The two side frames of a simulator seat need a tie near their tops, to keep them parallel when the occupant is thrown sideways.

Take the seat's middle as datum. The side frames are aluminium plates 20 mm thick, centred at ±84 mm, and your tie sits 25 mm below their tops. Two upright headrest posts, 10 mm in diameter, slide down into the plates at ±84 mm, guided there by 10.3 mm holes. They reach 100 mm deep, so they cross the tie on its centre line and must pass it freely at any height setting.

A 100 kg occupant, with the platform tilted and accelerating, pushes sideways with 840 N, half of it at the top. The plates are held at their feet, 565 mm below the tie. The seat's bucket, of 3 mm aluminium sheet, is screwed to the front of both plates in two rows, 64 and 369 mm below the tie. Two per machine, ten a year.

Two upright plates and a tie act as a portal. With 420 N at the top, each end of the tie sees 210 N × 565 / 2 = 59 N m. A 22 mm round bar has a section modulus of 1,045 mm³, which gives 57 MPa. For a single push that is low enough for 6061 even after the heat of welding, and 6061 can be welded to the aluminium side frames. Pushed to and fro, the welds would see a range of 114 MPa and could crack after some ten thousand swings. The bucket prevents that: it keeps the plates square up to 64 mm below the tie, which leaves each end of the tie at most 210 N × 64 = 13 N m, or 13 MPa. A sound weld bears that to and fro over a million times. So the seat isn't used while the bucket's screws are loose or missing.

A round bar needs only a drilled hole in each plate and a weld round it. It is sawn 268 mm long and stands 40 mm out of each side. Hands and sleeves pass there, and a plain saw cut would leave a sharp edge, so each end has a 1 mm chamfer, cut before the bar is welded in.

The posts go straight through it, in 10.5 mm cross holes at ±84 mm. They are 0.2 mm wider than the guides in the plates, so the bar doesn't pinch a post as long as the holes line up within 0.1 mm. A round bar can turn in its plates, so a close-fitting 10.3 mm pin stands through each plate and the bar while they are welded. These holes lie inside the plates, where the weld and the plate support the weakened section.

The part in FreeCAD (millimetres):

```python
"""Seat bar."""

import FreeCAD as App
import Part
from FreeCAD import Vector

SEAT_LEG_X = 84
BAR_D = 22
TOP_BAR_L = 268
HEADREST_POST = 10


def holes(points, d, depth):
    return [Part.makeCylinder(d / 2, depth, Vector(x, y, -depth / 2)) for x, y in points]


def make_seat_bar():
    end, r = TOP_BAR_L / 2, BAR_D / 2
    chamfer = 1  # hands and sleeves pass the ends
    profile = Part.makePolygon([
        Vector(-end, 0, 0),
        Vector(-end, r - chamfer, 0),
        Vector(-end + chamfer, r, 0),
        Vector(end - chamfer, r, 0),
        Vector(end, r - chamfer, 0),
        Vector(end, 0, 0),
        Vector(-end, 0, 0),
    ])
    bar = Part.Face(profile).revolve(Vector(0, 0, 0), Vector(1, 0, 0), 360)
    return bar.cut(holes([(side * SEAT_LEG_X, 0) for side in (-1, 1)], HEADREST_POST + 0.5, BAR_D + 2))


result = make_seat_bar()
Part.show(result)
```
